Wash water must stay out of a mower's gear case, and grease must stay in, at the joint between the case and its flat plastic cover. The case's 3 mm wall follows a 48.5 mm radius about the axle and a 32 mm radius about a second shaft 63 mm away, joined by tangents. The cover comes to rest on pillars 1.4 mm above the wall's edge; these stand 0.3 mm outside the wall, with five screws up to 82 mm apart, and a spigot on the cover hangs 0.15 mm inside it. The cover is only 3 mm thick and must not bow between its screws. Each mower has two such joints, which makes 60,000 a year.

A thin cover with screws 82 mm apart can't press hard, so the gasket has to be soft. Closed-cell foam of nitrile rubber seals at low pressure and holds back both water and grease; EPDM foam would swell in a mineral-oil grease.

The gap is fixed at 1.4 mm by the pillars. A 2 mm sheet is therefore squeezed by 30%, however hard the screws are driven.

The ring covers the wall's full width. It runs from 0.1 mm outside the outline to 3 mm inside it, which clears the pillars on one side and the spigot on the other. All five screws lie outside, so it needs no holes that could leak. With one thickness and a plain outline, it is cut from sheet on a steel-rule die.

CAD program (CadQuery, mm):

```python
"""Gear gasket."""

import math
import cadquery as cq

FOAM = 2
MODULE, PINION_TEETH, GEAR_TEETH = 1.5, 28, 56
MOTOR_X = MODULE * (PINION_TEETH + GEAR_TEETH) / 2
CASE_R = (48.5, 32)
CASE_WALL = 3
FLAT = 0.1  # the corners' radii are this much short of the case's radii


def gear_gasket_outline(grow=0):
    """The case's outline as four round corners."""
    big, small = (r + grow for r in CASE_R)
    c = (big - small) / MOTOR_X
    s = math.sqrt(1 - c * c)
    # heights of the corners' centres
    y_big, y_small = FLAT * (1 + c) / s, FLAT * (1 - c) / s
    # ends of the sloping side
    x1, y1 = -FLAT + (big - FLAT) * c, y_big + (big - FLAT) * s
    x2, y2 = MOTOR_X + FLAT + (small - FLAT) * c, y_small + (small - FLAT) * s
    return (
        cq.Workplane("XY")
        .moveTo(-big, -y_big)
        .lineTo(-big, y_big)
        .tangentArcPoint((x1, y1), relative=False)
        .lineTo(x2, y2)
        .tangentArcPoint((MOTOR_X + small, y_small), relative=False)
        .lineTo(MOTOR_X + small, -y_small)
        .tangentArcPoint((x2, -y2), relative=False)
        .lineTo(x1, -y1)
        .tangentArcPoint((-big, -y_big), relative=False)
        .close()
    )


gasket = (
    gear_gasket_outline(0.1)
    .extrude(FOAM)
    .cut(gear_gasket_outline(-CASE_WALL).extrude(FOAM))
)

result = gasket
```
